When a folded aircraft leaves its canister, this spring swings the wing through 90° into its flying position. It stands round a 12 mm shaft in a well of 22.6 mm bore; from the well's floor, the underside of the turning flange is 18 mm up. A 0.5 mm washer under the flange turns with it and covers the well; it has a 3.7 mm hole for the spring's leg. Floor (2 mm thick, open below) and flange (3.5 mm thick) each have a 2.3 mm hole at radius 9.76, one above the other when the wing is open. Seen from above, folding turns the flange clockwise. At least 250 N mm must remain in the open position, and no more than 750 N mm may act when folded, where it can stay for months. At assembly the flange can be turned through up to 80° to wind the spring. We need 100 a year.

Two holes facing each other call for a torsion spring with axial legs. It is coiled left-handed, so that folding winds it tighter.

I take 1.8 mm stainless 301 wire on a mean diameter of 19 mm, with seven turns from leg to leg when fitted. The rate is 190,000 × 1.8⁴ / (64 × 19 × 6.93) = 237 N mm per radian, or 4.1 per degree. A preload of 75° leaves 310 N mm with the wing open; another 90° makes 680 N mm folded.

The bending stress is then 32 × 680 / (π × 1.8³) = 1,190 MPa, high but usual for hard spring wire; the loss over months of storage is to be tested.

The coil is 20.8 mm outside and about 17 mm high. Its top stands 17.1 mm above the floor, so it clears the bore, and the washer by 0.4 mm. A pitch of 2.15 mm leaves gaps between the turns for the quarter turn that folding adds. The upper leg reaches 3.4 mm into the flange.

CAD program (CadQuery, mm):

```python
"""Pivot spring, drawn as fitted, with the wing open. Unloaded, it has 75 degrees less from leg to leg, and is to be coiled so."""

import math
import cadquery as cq

wire, pitch, mean, turns, low, high = 1.8, 2.15, 19, 7, 2.5, 2.9
LEG_BEND = 1.25
COIL_SEAT = 0.75


def coil_angle():
    return 360 * turns - 2 * math.degrees(math.atan2(LEG_BEND * wire, mean / 2))


def spring_path(hand):
    """Centre line: a leg rises to z = 0 on the x axis, the coil winds up (hand 1: to the right), a second leg rises from it."""
    bend, turn = LEG_BEND * wire, coil_angle()
    helix = cq.Wire.makeHelix(
        pitch,
        pitch * turn / 360,
        mean / 2,
        center=cq.Vector(0, 0, COIL_SEAT * wire),
        lefthand=hand < 0,
    )
    helix = helix.rotate(cq.Vector(0, 0, 0), cq.Vector(0, 0, 1), hand * (360 * turns - turn) / 2)
    coil = helix.Edges()[0]
    start, stop = coil.startPoint(), coil.endPoint()

    def knee(point, way, up):
        flat = cq.Vector(way.x, way.y, 0)
        return point + flat.normalized() * (bend * (1 - abs(way.z))) + cq.Vector(0, 0, up * bend * flat.Length)

    low_knee = knee(start, coil.tangentAt(0) * -1, -1)
    high_way = coil.tangentAt(1)
    high_knee = knee(stop, high_way, 1)
    return [
        cq.Edge.makeLine(low_knee - cq.Vector(0, 0, low), low_knee),
        cq.Edge.makeTangentArc(low_knee, cq.Vector(0, 0, 1), start),
        coil,
        cq.Edge.makeTangentArc(stop, high_way, high_knee),
        cq.Edge.makeLine(high_knee, high_knee + cq.Vector(0, 0, high)),
    ]


hand = -1

low_leg, low_bend, coil, high_bend, high_leg = spring_path(hand)
path = cq.Wire.assembleEdges([low_leg, low_bend, coil, high_bend, high_leg])

result = (
    cq.Workplane("XY", origin=low_leg.startPoint().toTuple())
    .circle(wire / 2)
    .sweep(path, transition="transformed")
)
```
